- A toy controller's right handle is a shell that is open on its inner side. This part covers the front of the opening, where the fingers wrap round.
- Datum: the handle's pivot, with y to the front negative and z up. The shell's open rim is a flat plane at x = 9.5, with x toward the open side.
- The shell's front edge runs through (-20, 20), (-24, 41), (-21, 52) and (-21, 72).
- Two 5.6 mm bosses end at the rim, at (-19, 34) and (-18.4, 48). Their press holes have crush ribs on a 3.0 mm circle and are over 11 mm deep.
- A 3.5 mm water tube enters the opening at (-2, 44) and must stay free.
- The water cylinder that the handle works reaches into the opening too. Its 18 mm cap spans y = -9 to 9, comes up to z = 29 as the handle tilts, and must stay free.
- Load: a hand's push of 15 N; no sharp edges.
- Fitted by thumb. 50,000 a year.

Closing the whole opening would block the tube and the cylinder, so this is a strip and not a lid. It runs from z = 21 to 66 and follows the shell's front edge, so that the fingers feel no step. Its rear edge stays at y = -10 or further forward, over 6 mm from the tube's side. Beside the cylinder's cap it stays at y = -11 or further forward, 2 mm clear.

The plate is 1.8 mm thick and lies flat on the shell's 2.1 mm front wall and on the ends of the bosses, which carry a push on its front. Its rear hangs free, up to 5.8 mm behind the bosses. There 15 N bends it with 87 N mm, which over a 12 mm width is 13 MPa, and ABS bears that. Its outer edge has a 0.6 mm bevel for the skin. Two 3.08 mm pegs, 4 mm long, press into the bosses. Two are enough to hold it and to stop it turning. A push of 15 N on the free edge tips the plate over the bosses' rear edges, 2.8 mm behind the pegs, and pulls on the two with 15 x 5.8 / 2.8 = 31 N, or 16 N each; at a corner one peg takes about 18 N. That is about half of the 35 N with which a thumb seats a peg.

A flat plate with pegs on one face is about the simplest moulding there is. The mould parts at the seating face: the outer side forms in one half, the pegs in the other. ABS grips the ribs well and can have its own colour.

The part in FreeCAD (millimetres):

```python
"""Right grip strip."""

import math
import FreeCAD as App
import Part
from FreeCAD import Vector

DRAFT, SLIGHT = 1, 0.7                    # draft of walls, and of pins, bores and bosses
GRIP = 0.08                               # a pressed peg is so much larger than the circle of the ribs in its hole
LEAD = 0.4
LAND = 2.9
HOLE = 3
PEG = HOLE + GRIP
GRIP_IN = -9.5
STRIP_PEGS = [(-19, 34), (-18.4, 48)]


def inset(points, d):
    """The clockwise outline with each side moved inwards by d."""
    normals = []
    for (y0, z0), (y1, z1) in zip(points, points[1:] + points[:1]):
        length = math.hypot(y1 - y0, z1 - z0)
        normals.append(((z1 - z0) / length, (y0 - y1) / length))
    moved = []
    for i, (y, z) in enumerate(points):
        (ay, az), (by, bz) = normals[i - 1], normals[i]
        k = d / (1 + ay * by + az * bz)
        moved.append((y + k * (ay + by), z + k * (az + bz)))
    return moved


def polygon_face(points):
    return Part.Face(Part.makePolygon(points + points[:1]))


def prism(points, start, end, draft=DRAFT, bevel=0):
    """An extrusion along x that narrows from start to end by its draft, with a bevel round its end."""
    shoulder = end - math.copysign(bevel, end - start)
    drawn_in = abs(shoulder - start) * math.tan(math.radians(draft))
    sections = [
        [Vector(start, y, z) for y, z in points],
        [Vector(shoulder, y, z) for y, z in inset(points, drawn_in)],
    ]
    if bevel:
        sections.append([Vector(end, y, z) for y, z in inset(points, drawn_in + bevel)])
    faces = [polygon_face(sections[0]), polygon_face(sections[-1])]
    for low, high in zip(sections, sections[1:]):
        for i in range(len(points)):
            faces.append(polygon_face([low[i - 1], low[i], high[i], high[i - 1]]))
    return Part.Solid(Part.Shell(faces))


def flare(long):
    """What a pin or a bore gains in diameter over its length."""
    return 2 * abs(long) * math.tan(math.radians(SLIGHT))


def peg(p, root, tip, d=PEG, land=LAND):
    """Parallel where it grips, then a tapering nose."""
    y, z = p
    on, nose = math.copysign(1, tip - root), abs(tip - root) - LEAD - land
    rows = [(root, d), (root + on * land, d), (tip - on * LEAD, d - 3 * flare(nose)), (tip, d - 2 * LEAD - flare(nose))]
    profile = [Vector(root, y, z)] + [Vector(x, y + dia / 2, z) for x, dia in rows] + [Vector(tip, y, z)]
    return polygon_face(profile).revolve(Vector(0, y, z), Vector(1, 0, 0), 360)


def make_left_grip_strip():
    strip = prism([(-20.3, 21), (-24, 41), (-21, 52), (-21, 66), (-10, 66), (-10, 44), (-12, 39), (-11, 21)], GRIP_IN, GRIP_IN - 1.8, bevel=0.6)
    return strip.multiFuse([peg(at, GRIP_IN, GRIP_IN + 4) for at in STRIP_PEGS]).removeSplitter()


part = make_left_grip_strip()

result = part.mirror(Vector(0, 0, 0), Vector(1, 0, 0))
Part.show(result)
```
